- Fixed foot of a welding robot; stands on a pedestal whose top, the floor here, slopes 15 degrees, and holds the gear unit of the first axis, which is square to that top. Datum: axis at the floor face, x forward, z up along the axis.
- Floor: M16 threads at x ±150, y ±150; 12 mm pins at x ±158.
- Gear unit: flange 256 mm across, resting at z 88; body 216 mm, 34 mm deep below it; sixteen M10 on a 238 mm circle. Grease port at y -108, z 77, for a 10 mm tube.
- Above: a turning disc, underside at z 140, with a 308 mm drum down to z 123.
- Rear: connector box against x -215, M6 at y ±81, z 46 and 88. Its cables run to the axis and up.
- Stop block: foot 84 x 28 x 20 mm, underside at (0, 144, 74), two M10 58 mm apart; takes up to 31 kN sideways, when the disc's stop pin hits it at full speed and bends (1,330 N m, 43 mm above the block's top).
- Sight hole for that pin: M8 through the barrel's front at y 0, z 127, closed by a screw.
- Zeroing: a 6 mm gauge pin comes down through the disc into the top of the rear neck at (-196, 20, 108).
- Cable clip: M6 from below at (-124, 20, 45).
- Tilting moment about 3,700 N m.
- 400 a year.

This piece never moves, so weight costs no torque, and stiffness under 3,700 N m of tilt is what counts. Cast iron gives that cheaply. Sand casting round one core forms the barrel, the cable room and the rear opening together.

The foot is 350 mm square and 27 mm thick, faced down to 25 mm under the bolts' heads. Its underside is relieved by 3 mm in the middle of two sides, so that it bears near the bolts. The barrel is 362 mm across with walls of about 14 mm, and ends at z 138, 2 mm under the turning disc.

Inside, a 22 mm ledge carries the gear unit, with a 216 mm bore to centre it. The stop block sits in a milled pocket at least 14 mm deep, so the pocket's walls take the 31 kN and its two screws only hold it down. A boss leaves 30 mm of iron under it. A 10.5 mm hole through the side lets the grease tube reach its port.

The model, in CadQuery:

```python
"""Base."""

import math
import cadquery as cq

DRAFT = math.tan(math.radians(1.2))
STOCK = 3  # on cast faces that are machined
LEAD_IN = 0.5  # chamfer of seats
PILOT_PLAY = 0.03  # off the diameter of every spigot
PITCH = {6: 1, 8: 1.25, 10: 1.5}
DRILL_POINT = math.tan(math.radians(20)) / 2


def four(half_u, half_v, u=0, v=0):
    return [(u + a * half_u, v + b * half_v) for a in (1, -1) for b in (1, -1)]


def drafted(at, size, r, rise):
    """A block with rounded corners and draft, from its parting plane to a height above or below it."""
    inset = DRAFT * abs(rise)
    near = cq.Sketch().rect(*size).vertices().fillet(r)
    far = cq.Sketch().rect(size[0] - 2 * inset, size[1] - 2 * inset).vertices().fillet(r - inset)
    return cq.Workplane("XY", origin=at).placeSketch(near, far.moved(cq.Location((0, 0, rise)))).loft(ruled=True)


def turned(profile):
    """Revolves a profile of (r, z[, radius]) about z."""
    sketch = cq.Sketch().polygon([p[:2] for p in [*profile, profile[0]]])
    for corner in profile:
        if len(corner) > 2:
            r, z, radius = corner
            sketch = sketch.vertices(cq.selectors.NearestToPointSelector((r, z, 0))).fillet(radius).reset()
    return cq.Workplane("XZ").placeSketch(sketch).revolve(360, (0, 0, 0), (0, 1, 0))


def drill(spots, d, depth):
    """Drilled holes at the points of a workplane that faces out of the part."""
    tool = turned([(0, 0.5), (d / 2, 0.5), (d / 2, -depth), (0, -depth - DRILL_POINT * d)]).val()
    return spots.eachpoint(lambda loc: tool.moved(loc), True)


def tap(spots, d, depth):
    """Tapped holes at the points of a workplane that faces out of the part."""
    r, core, deep = d / 2, d - PITCH[d], depth + 2.5 * PITCH[d]
    tool = turned([(0, 0.5), (r, 0.5), (r, -depth), (core / 2, -depth), (core / 2, -deep), (0, -deep - DRILL_POINT * core)]).val()
    return spots.eachpoint(lambda loc: tool.moved(loc), True)


ZERO_PIN = 6
FOOT_SIDE, FOOT_THICK, FOOT_BOLTS = 350, 25, four(150, 150)
BARREL_R, BASE_TOP, NECK_X, NECK_HALF, NECK_TOP = 181, 138, -215, 90, 108
J1_OD, J1_PCD, J1_BODY = 256, 238, 216
J1_SEAT = 88
STOP_RADIUS, FOOT_DOWEL_R = 144, 158
STOP_BLOCK_AT = (0, STOP_RADIUS, 74)
STOP_FOOT = (84, 28, 20)
STOP_FOOT_R = 8
STOP_BLOCK_HOLES = [(-29, 0), (29, 0)]
CLIP_REACH = 20
BASE_CLIP, SIGHT_HOLE, J1_ZERO = (-124, CLIP_REACH, 45), (177, 0, 127), (-196, 20)
J1_INLET_Z = J1_SEAT - 11

# skin
barrel_rise = BASE_TOP + 2 * STOCK
barrel = turned([(0, -STOCK), (BARREL_R, -STOCK), (BARREL_R - DRAFT * barrel_rise, BASE_TOP + STOCK), (0, BASE_TOP + STOCK)])
neck_back, neck_front = NECK_X - STOCK - 2, -120
neck = (
    drafted(((neck_back + neck_front) / 2, 0, -STOCK), (neck_front - neck_back, 2 * NECK_HALF), 10, NECK_TOP + STOCK)
    .faces(">Z").edges().fillet(5)
)
# pad at the foot's front
pad = (
    drafted(((150 + BARREL_R + 3) / 2, 0, -STOCK), (BARREL_R + 3 - 150, 112), 4, FOOT_THICK - 1)
    .faces(">Z").edges().fillet(2)
)
skin = (
    drafted((0, 0, -STOCK), (FOOT_SIDE, FOOT_SIDE), 24, FOOT_THICK + STOCK + 2)
    .faces(">Z").edges().fillet(4)
    .union(barrel)
)
skin = (
    skin.edges()
    .filter(lambda e: e.geomType() == "CIRCLE" and e.radius() > BARREL_R - 2 and abs(e.Center().z - FOOT_THICK - 2) < 1)
    .fillet(5)
    .union(neck)
    .union(pad)
)

# core
core = (
    turned([
        (0, -40), (138, -40), (140, -STOCK), (140, 20, 5), (166, 34, 10), (166, 66, 8), (101, 66),
        (101, J1_SEAT + STOCK), (165, J1_SEAT + STOCK, 5), (163, BASE_TOP + STOCK), (160, 175), (0, 175),
    ])
    .union(cq.Workplane("XY", origin=(-180, 0, 40)).box(140, 110, 40).edges("|X").fillet(10))
    .union(cq.Workplane("XY", origin=(-217, 0, 54)).box(66, 140, 76).edges("|X").fillet(12))
    .cut(drafted((0, 152, 70), (108, 56), 12, -26).faces("<Z").edges().fillet(6))  # under the stop block
    .cut(drafted((BASE_CLIP[0], 11, 70), (22, 38), 8, BASE_CLIP[2] - STOCK - 70))
)

part = skin.cut(core)

# underside
slot_d = 12 + PILOT_PLAY
part = (
    part
    .cut(cq.Workplane("XY", origin=(-20, 0, -STOCK - 1)).box(410, 368, STOCK + 1, centered=(True, True, False)))
    .cut(cq.Workplane("XY").pushPoints([(0, -152), (0, 152)]).box(170, 84, 6).edges("|Z").fillet(10))
    .cut(cq.Workplane("XY", origin=(0, 0, -1)).pushPoints(FOOT_BOLTS).circle(9).extrude(FOOT_THICK + 5))
    .cut(drill(cq.Workplane("YX").pushPoints([(0, FOOT_DOWEL_R)]), 12, 15))
    .cut(cq.Workplane("XY", origin=(-FOOT_DOWEL_R, 0, -1)).slot2D(1 + slot_d, slot_d).extrude(14))
    .cut(cq.Workplane("XY", origin=(BASE_CLIP[0], 11, BASE_CLIP[2] - 2)).box(24, 42, 4).edges("|Z").fillet(8))
    .cut(tap(cq.Workplane("YX", origin=(0, 0, BASE_CLIP[2])).pushPoints([(BASE_CLIP[1], BASE_CLIP[0])]), 6, 12))
)

# top, with the reducer's seat
seat_r, body_r = J1_OD / 2 + 3, J1_BODY / 2
part = (
    part
    .cut(cq.Workplane("XY", origin=(0, 0, BASE_TOP)).circle(BARREL_R + 2).extrude(STOCK + 1))
    .cut(cq.Workplane("XY", origin=(0, 0, FOOT_THICK)).pushPoints(FOOT_BOLTS).circle(17).extrude(3))
    .cut(turned([
        (0, J1_SEAT - 24), (body_r, J1_SEAT - 24), (body_r, J1_SEAT - LEAD_IN), (body_r + LEAD_IN, J1_SEAT),
        (seat_r, J1_SEAT), (seat_r, J1_SEAT + STOCK + 1), (0, J1_SEAT + STOCK + 1),
    ]))
    .cut(tap(cq.Workplane("XY", origin=(0, 0, J1_SEAT)).polarArray(J1_PCD / 2, 11.25, 360, 16), 10, 25))
    .cut(drill(cq.Workplane("XY", origin=(0, 0, NECK_TOP)).pushPoints([J1_ZERO]), ZERO_PIN, 11))
    .cut(
        cq.Workplane("XY", origin=STOP_BLOCK_AT)
        .box(STOP_FOOT[0] + 0.1, STOP_FOOT[1] + 0.1, STOP_FOOT[2] + 1, centered=(True, True, False))
        .edges("|Z").fillet(STOP_FOOT_R)
    )
    .cut(tap(cq.Workplane("XY", origin=STOP_BLOCK_AT).pushPoints(STOP_BLOCK_HOLES), 10, 18))
)

# back, front and side
part = (
    part
    .cut(cq.Workplane("XY", origin=(NECK_X - 3, 0, 54)).box(6, 190, 120))
    .cut(tap(cq.Workplane("ZY", origin=(NECK_X, 0, 0)).pushPoints(four(21, 81, u=67)), 6, 14))
    .cut(cq.Workplane("YZ", origin=SIGHT_HOLE).circle(8).extrude(3))
    .cut(tap(cq.Workplane("YZ", origin=SIGHT_HOLE).pushPoints([(0, 0)]), 8, 18))
    .cut(drill(cq.Workplane("XZ", origin=(0, 1.7 - BARREL_R, J1_INLET_Z)).pushPoints([(0, 0)]), 10.5, 74))
)

result = part
```
